A cleaning robot charges through two metal faces high on its tail, and this part is one of them. It takes 2 A from a sprung leaf 9 mm wide that presses with 1.9 N and wipes it at every docking, in a home where damp pads are close by. It is glued to a dark plastic strip 1.3 mm thick, curved to a radius of 176 mm. Measured from the part's centre, the strip has a slot 10 mm wide and 1.6 mm high, 2.6 mm above. The shell's inner face is 2.4 mm behind the strip's outer face, and a wire is soldered on behind it. With two per robot, 400,000 are needed each year.

It needs a face outside, a solder point inside and one path between them. A strip bent once does all three, stamped from 0.4 mm brass, which solders easily. Nickel plating keeps the wiped face from tarnishing.

The face is 7 mm wide and 6 mm high. Across 7 mm the strip's curve departs from a flat by only 0.03 mm, so the face can stay flat. The tab leaves its upper edge at 90°, with a 0.4 mm inside radius, and goes through the slot. It reaches 7 mm back from the face, which leaves about 4 mm free behind the shell for the soldering iron.

Current is no problem: 2 A through 7 × 0.4 mm is 0.7 A/mm².

The part in CadQuery (millimetres):

```python
"""Charging contact. Its outer face lies on z = 0, with its centre at x = 3. On the robot x points up and z inward, so the solder tab runs back through the strip."""

import cadquery as cq

CONTACT_T = 0.4
CONTACT_W, CONTACT_H, CONTACT_TAB, CONTACT_BEND = 7, 6, 7, 0.4

outer_bend = CONTACT_BEND + CONTACT_T

result = (
    cq.Workplane("XZ")
    .moveTo(0, 0)
    .lineTo(CONTACT_H - outer_bend, 0)
    .tangentArcPoint((CONTACT_H, outer_bend), relative=False)
    .lineTo(CONTACT_H, CONTACT_TAB)
    .lineTo(CONTACT_H - CONTACT_T, CONTACT_TAB)
    .lineTo(CONTACT_H - CONTACT_T, outer_bend)
    .tangentArcPoint((CONTACT_H - outer_bend, CONTACT_T), relative=False)
    .lineTo(0, CONTACT_T)
    .close()
    .extrude(CONTACT_W / 2, both=True)
)
```
